- Finger lever for the cock on a reagent pump's spout. It points along the spout to dispense and turns 90° clockwise, seen from above, to return liquid to the bottle. It must stop itself at both ends.
- Datum: the cock's axis, at the lever's foot.
- Cock's stem: 10.08 mm across at the datum, narrowing 0.024 mm per mm, 8.9 mm high, with a flat 3.04 mm off axis on the right, looking along the spout. A threaded M3 hole faces the spout, 3 mm up.
- The spout's flat top, 1.8 mm thick, lies 0.6 mm below the datum; wear of the cock may close this gap. It has two slots, 2.2 mm wide on a 9.8 mm radius, each 114° long, centred front and back.
- From 15.5 mm in front of the axis the spout's top is 1.5 mm higher.
- Turning takes an estimated 0.1 to 0.2 N·m. A hand may force the end with 40 N.
- Reagent splashes, steam at 121 °C.
- 10,000 a year.

Blade length is a compromise. With the finger 27 mm from the axis, 0.2 N·m needs 7.4 N, while a longer blade would load the stops more when it is forced.

The stops are two lugs under the base, each 24° long, which leaves 90° of travel in the 114° slots. Forced with 40 N, they see 40 × 27 / (2 × 9.8) = 55 N each. On 1.8 × 1.7 mm of contact that is 18 MPa. If one lug takes it all it is 36 MPa, above PP's yield of about 33, a risk I accept.

PP stands splashes and steam and is cheap to mould at this volume. The lever is hollow from below with 1.8 mm outer walls, which keep most of the 16.7 mm high form from sinking. Beside the socket's flat, though, the hub and the side wall merge into about 5 mm of solid PP, which will sink. Before the mould is made, a pocket from below, reaching 8 mm up, must leave 1.5 mm behind the flat and 1.8 mm outside. The core above the stem must keep the flat, or it could not draw out through the socket. So about 4 mm of PP stays just above the pocket, and there the lever may still sink slightly. Its underside climbs toward the tip, which clears the spout's higher top and lets a finger behind the blade.

The D-shaped socket has the stem's taper and is 0.08 mm tighter. An M3 grub screw under the blade stops the lever lifting off.

The part in CadQuery (millimetres):

```python
"""Lever."""

from math import cos, radians, sin, sqrt
import cadquery as cq

WALL = 2
FLOW_Z = 54
BARREL_D = 24
TAKE_UP = 0.6
STEM_D = 10
STEM_FLAT = 3
STEM_H = 13.5
STEM_SLOPE = 0.012
GRUB_D = 3
GRUB_Z = 3
ARM_TOP = 70
ARM_WALL = 1.8
LEVER_Z = ARM_TOP + TAKE_UP
LEVER_H = 16.7
LEVER_R = 11.2
LEVER_RIM = 1.2
LEVER_TAIL, LEVER_NOSE, LEVER_W, LEVER_TIP_H = 5, -27, 7, 5.5
LEVER_TURN, LUG_R, LUG_W, LUG_ARC = 90, 9.8, 1.8, 24


def polar(r, angle):
    return r * cos(radians(angle)), r * sin(radians(angle))


def revolved(points):
    """A closed outline of (radius, height) points, turned about the z axis."""
    return cq.Workplane("XZ").polyline(points).close().revolve(360, (0, 0, 0), (0, 1, 0))


def sector(r0, r1, start, end):
    middle = (start + end) / 2
    return (
        cq.Workplane("XY")
        .moveTo(*polar(r1, start))
        .threePointArc(polar(r1, middle), polar(r1, end))
        .lineTo(*polar(r0, end))
        .threePointArc(polar(r0, middle), polar(r0, start))
        .close()
    )


def teardrop(tail, tail_r, nose_r, z):
    """A section of the lever: two circles on the y axis and their tangents."""
    lean = (tail_r - nose_r) / (tail - LEVER_NOSE)
    x, y = sqrt(1 - lean**2), -lean
    return (
        cq.Workplane("XY", origin=(0, 0, z))
        .moveTo(tail_r * x, tail + tail_r * y)
        .threePointArc((0, tail + tail_r), (-tail_r * x, tail + tail_r * y))
        .lineTo(-nose_r * x, LEVER_NOSE + nose_r * y)
        .threePointArc((0, LEVER_NOSE - nose_r), (nose_r * x, LEVER_NOSE + nose_r * y))
        .close()
        .val()
    )


def lever_form(inset):
    r = LEVER_W / 2 - inset
    form = cq.Workplane(obj=cq.Solid.makeLoft([
        teardrop(0, LEVER_R - 0.5 - inset, r + 0.4, LEVER_RIM),
        teardrop(LEVER_TAIL, r + 0.1, r, LEVER_H - inset),
    ]))
    if not inset:
        form = form.faces(">Z").edges().fillet(0.8)
    return form


def lever_underside():
    tip = LEVER_NOSE - LEVER_W / 2
    return (
        cq.Workplane("YZ")
        .polyline([(0, -0.5), (tip, LEVER_H - LEVER_TIP_H), (2 * tip, LEVER_H - LEVER_TIP_H), (2 * tip, -0.5)])
        .close()
        .extrude(LEVER_H, both=True)
        .cut(revolved([(0, -1), (LEVER_R, -1), (LEVER_R, LEVER_RIM), (LEVER_R + 0.3, LEVER_H), (0, LEVER_H)]))
    )


def lever_moulding():
    socket, hub = FLOW_Z + BARREL_D / 2 + STEM_H - LEVER_Z, STEM_D / 2 + 1.2
    lug, bore, r = 90 + LEVER_TURN / 2, LUG_R - LUG_W / 2, STEM_D / 2

    lever = lever_form(0).cut(lever_underside()).cut(lever_form(ARM_WALL))

    # hub, and a wall that carries the base's rim across the blade
    rim = cq.Workplane("XY").circle(LEVER_R).extrude(LEVER_RIM)
    walls = (
        cq.Workplane(obj=cq.Solid.makeCone(hub, hub + 0.3, LEVER_H))
        .union(revolved([(bore, 0), (LEVER_R, 0), (LEVER_R, LEVER_RIM), (LEVER_R + 0.3, LEVER_H), (bore - 0.3, LEVER_H)]))
        .intersect(lever_form(ARM_WALL / 2).union(rim))
    )
    lever = lever.union(walls)

    for at in (lug, lug + 180):
        tab = sector(bore, bore + LUG_W, at - LUG_ARC / 2, at + LUG_ARC / 2)
        lever = lever.union(tab.extrude(WALL + 0.3, taper=1).mirror("XY"))

    stem = (
        cq.Workplane(obj=cq.Solid.makeCone(r - 0.8, r - 1.2, LEVER_H))
        .intersect(lever_form(ARM_WALL))
        .union(cq.Workplane(obj=cq.Solid.makeCone(r, r - socket * STEM_SLOPE, socket)))
        .intersect(
            cq.Workplane("XY", origin=(-STEM_FLAT, 0, 0))
            .box(LEVER_R, 2 * LEVER_R, LEVER_H, centered=(False, True, False))
        )
    )
    return lever.cut(stem)


grub = cq.Workplane("XZ").center(0, GRUB_Z).circle(GRUB_D / 2).extrude(LEVER_R + 1)

result = lever_moulding().cut(grub)
```
